- Carries the driven end of a drum-shaped radar under a drone's rear crossbar; a second support holds the far end.
- Datum: the radar's axis, level, at its mounting face.
- Radar: 108 mm across, about 0.5 kg. Three M4 threads on a 43 mm radius, two of them 30° above level and one straight down. A motor cup 64 mm across sticks out 29 mm behind the face and needs cooling air.
- Crossbar: 20 mm round tube, parallel to the radar's axis and 72 mm above it. It has no holes here, and the radar's angle is set on assembly.
- Load: 15 N in any direction in a 3 g knock, so up to 1.1 N m round the crossbar.
- Spray, washing, vibration.
- Quantity: 30,000 a year.

The crossbar has no holes, so the hanger must grip it by friction and stay adjustable. A slit collar, 18 mm wide, closes on the tube with two M3 screws across a 2.4 mm slit.

Below it, a 4 mm plate matches the radar's 108 mm face and has three 4.5 mm holes for its screws. A 67 mm opening lets the motor cup pass with 1.5 mm all round and leaves it in the air. The web is about 58 mm wide where it leaves the plate and narrows toward the collar. The collar's underside is 58 mm from the radar's axis, so it clears the drum, 54 mm in radius, by 4 mm.

The loads are small, so glass-filled nylon is enough. It is injection moulded, parted at mid-thickness so that both faces have draft. The two cross holes are drilled afterwards.

CAD program (CadQuery, mm):

```python
"""Radar hanger. The origin is on the radar's axis at the plate's mid-thickness, 2 mm behind the radar's mounting face; y points up to the crossbar."""

import math
import cadquery as cq

DRAFT = 1
CROSSBAR_D = 20
RADAR_D = 108
RADAR_SCREWS = [(43 * math.cos(math.radians(a)), 43 * math.sin(math.radians(a))) for a in (30, 150, 270)]
REAR_RADAR_DROP = 72
HANGER_HALF = 9

HANGER_LUG = (5.5, REAR_RADAR_DROP + CROSSBAR_D / 2 + 8)


def hanger_collar(body):
    """The slit collar round the rear crossbar."""
    crossbar = cq.Workplane("XY", origin=(0, REAR_RADAR_DROP, 0))
    lug_height = HANGER_LUG[1] + 5 - REAR_RADAR_DROP
    lug = cq.Sketch().rect(2 * HANGER_LUG[0], lug_height).vertices().fillet(1.5)
    return (
        body
        .union(crossbar.circle((CROSSBAR_D + 8) / 2).extrude(HANGER_HALF, taper=DRAFT))
        .union(
            cq.Workplane("XY", origin=(0, REAR_RADAR_DROP + lug_height / 2, 0))
            .placeSketch(lug)
            .extrude(HANGER_HALF, taper=DRAFT)
        )
        .cut(crossbar.circle(CROSSBAR_D / 2).extrude(10, taper=-0.5))
        .cut(
            cq.Workplane("XY", origin=(0, REAR_RADAR_DROP + 15, 0))
            .rect(2.4, 30)
            .extrude(10, taper=-DRAFT)
        )
        .cut(
            cq.Workplane("YZ", origin=(HANGER_LUG[0], HANGER_LUG[1], 4.5))
            .circle(3.4 / 2)
            .extrude(-14)
        )
    )


# The half above mid-thickness, drafted from z = 0
hanger = (
    cq.Workplane("XY")
    .circle(RADAR_D / 2)
    .extrude(2, taper=DRAFT)
    .union(
        cq.Workplane("XY")
        .polyline([(34, 38), (11, REAR_RADAR_DROP), (-11, REAR_RADAR_DROP), (-34, 38)])
        .close()
        .extrude(2, taper=DRAFT)
    )
    .cut(cq.Workplane("XY").circle(67 / 2).extrude(3, taper=-DRAFT))
    .cut(cq.Workplane("XY").pushPoints(RADAR_SCREWS).circle(4.5 / 2).extrude(3))
)
hanger = hanger_collar(hanger)

result = hanger.mirror("XY", union=True)
```
